Two cables run along the back of a moving bridge and must not swing or rub as it accelerates. They are held at four places, 140 mm apart.

- Each place has one M4 thread in a 12.5 mm thick aluminium plate. Take its centre on the plate's face as the datum.
- The cables are round, 4.2 mm across, and lie on the plate, parallel to each other, with centres 7 mm to either side of the screw.
- A cable carrier hangs 33 mm off the plate, so clip and screw head must stay well below that.
- The bridge accelerates at 5.5 m/s² in work.
- Jackets must not be cut or worn.
- The clip must go on after the cables have been laid.
- 240 a year.

One block over both cables, with the single screw between them, presses the two equally. It is 26 mm long, 10 mm wide and 8 mm high. The underside has two open slots, so it simply drops over cables that are already in place.

Each slot is 4.2 mm wide but only 3.8 mm high. The block seats on the plate and squeezes the jackets by 0.4 mm, no more. About 2.6 mm of wall stays between slot and screw hole, and 3.9 mm outside. With an M4 × 16 screw, 8 mm remains for the thread in the plate, and the head ends 12 mm off it, far from the carrier.

Acetal is smooth against the jackets. The slots are straight and open, so milling from bar is quick, and 240 pieces do not call for a mould.

The part in build123d (millimetres):

```python
"""Cable clip."""

from functools import cache
from build123d import *

CABLE_D = 4.2
CABLE_SQUEEZE = 0.4
CLIP_SIZE, CLIP_PITCH = (10, 26, 8), 14
CLEAR = {2.5: 2.7, 3: 3.4, 4: 4.5, 5: 5.5, 6: 6.6}
UP = (0, 0, 1)
STANDING = (Align.CENTER, Align.CENTER, Align.MIN)


def span(size, middle=0):
    return middle - size / 2, middle + size / 2


def facing(way, points):
    """Places at the points, with their z along way."""
    return [Location(Plane(p, z_dir=way)) for p in points]


def slab(x, y, z, mode=Mode.ADD):
    with Locations((sum(x) / 2, sum(y) / 2, sum(z) / 2)):
        Box(abs(x[1] - x[0]), abs(y[1] - y[0]), abs(z[1] - z[0]), mode=mode)


@cache
def turned(*outline):
    """A solid of (radius, z) corners about z."""
    with BuildPart() as part:
        with BuildSketch(Plane.XZ):
            Polygon((0, outline[0][1]), *[c for c in outline if c[0]], (0, outline[-1][1]), align=None)
        revolve(axis=Axis.Z)
    return part.part


def bore(face, points, *outline, mode=Mode.SUBTRACT):
    shape = turned(*outline)
    with Locations(*facing(face, points)):
        add(shape, mode=mode)


def drill(face, points, d, depth, blind=False):
    """Holes in the face that looks along `face`; a blind one ends in the drill's point."""
    bore(face, points, (d / 2, 0), (d / 2, -depth), (0, -depth - 0.3 * d * blind))


length, _, height = CLIP_SIZE
with BuildPart() as part:
    Box(*CLIP_SIZE, align=STANDING)
    for y in span(CLIP_PITCH):
        slab(span(length), span(CABLE_D, y), (0, CABLE_D - CABLE_SQUEEZE), Mode.SUBTRACT)
    drill(UP, [(0, 0, height)], CLEAR[4], height)

result = part.part
```
